Everything that turns at motor speed in a 13 mm DC gearmotor sits on this shaft, at 8,000 rpm. From its front end, a steel pinion fills the first 2.3 mm, and a collar with a 1.454 mm bore is pressed on from 2.3 to 3.3 mm.

Oiled sintered bushes of 1.5 mm bore lie from 3.5 to 6.0 mm and from 31.1 to 33.6 mm, and want 0.03 mm of play. A polymer hub that carries the winding is moulded on from 33.85 to 41.3 mm. An encoder yoke of 1.5 mm bore is bonded on from 41.6 to 44.9 mm. The shaft enters both bushes from the rear, before pinion and collar go on. Pinion and hub must not slip at the stall torque of 9 mN·m; their bores can follow the shaft. Each motor has one, so 5,000 a year.

Both bushes have the same bore and the shaft must pass through them from the rear, so one diameter runs the whole 44.9 mm: 1.47 mm, for 0.03 mm of play. It has no steps, so it is cut from wire, hardened and ground all along. The material is 420 stainless steel, which hardens enough to run in sintered bronze.

Strength does not decide the size: 9 mN·m twists its round section to about 14 MPa, and the flats do not double that.

The two pieces that carry torque each get a flat, 0.2 mm deep. One runs along the 2.3 mm under the pinion. The other is 1.5 mm long, starts at 34.35 mm and is closed at both ends, so the hub moulded into it can neither turn nor slide. Chamfers of 0.15 mm at the ends lead the shaft into the bushes and the collar onto it.

The model, in FreeCAD:

```python
"""Motor shaft. One flat drives the pinion, and the hub is moulded into the other."""

import FreeCAD as App
import Part
from FreeCAD import Vector

GEARHEAD_L = 24.2
RING_L = 1.4
MOTOR_L = 34.6
SMALL_LEAD = 0.15  # lead-in on the small parts
RUN = 0.03
END_PLAY = 0.05
NOSE_L = 5
NOSE_RECESS_L = 1.4
CORE_BODY_L = 5.5
MAGNET_L = 20
ROTOR_D, ROTOR_FLAT = 1.5, 0.2
ROTOR_SHAFT_D = ROTOR_D - RUN
MOTOR_BUSH_FLANGE_T = 0.5
WASHER_T = 0.2
COLLAR_L = 1
MOTOR_PINION_L = 2.3
HUB_BOSS_L = 0.5
HUB_KEY_L = 1.5  # flat on the shaft under the hub
SENSOR_T = 1.4
YOKE_T = 0.6
YOKE_CLEAR = 0.7
MOTOR_AT = GEARHEAD_L + RING_L
NOSE_AT = MOTOR_AT - NOSE_L
FRONT_BUSH_AT = NOSE_AT + NOSE_RECESS_L
MAGNET_AT = MOTOR_AT + CORE_BODY_L
CORE_END_AT = MAGNET_AT + MAGNET_L
COLLAR_AT = FRONT_BUSH_AT - MOTOR_BUSH_FLANGE_T - WASHER_T - COLLAR_L
ROTOR_AT = COLLAR_AT - MOTOR_PINION_L
HUB_AT = CORE_END_AT + MOTOR_BUSH_FLANGE_T + WASHER_T + END_PLAY
CAP_AT = MOTOR_AT + MOTOR_L
YOKE_AT = CAP_AT + YOKE_CLEAR
ROTOR_END_AT = YOKE_AT + YOKE_T + SENSOR_T
ROTOR_L = ROTOR_END_AT - ROTOR_AT
HUB_KEY_Z = HUB_AT + HUB_BOSS_L - ROTOR_AT

p = Part.makeCylinder(ROTOR_SHAFT_D / 2, ROTOR_L)
p = p.makeChamfer(SMALL_LEAD, [e for e in p.Edges if isinstance(e.Curve, Part.Circle)])
for start, length in ((0, MOTOR_PINION_L), (HUB_KEY_Z, HUB_KEY_L)):
    corner = Vector(ROTOR_SHAFT_D / 2 - ROTOR_FLAT, -ROTOR_D / 2, start)
    p = p.cut(Part.makeBox(ROTOR_D, ROTOR_D, length, corner))

result = p
Part.show(result)
```
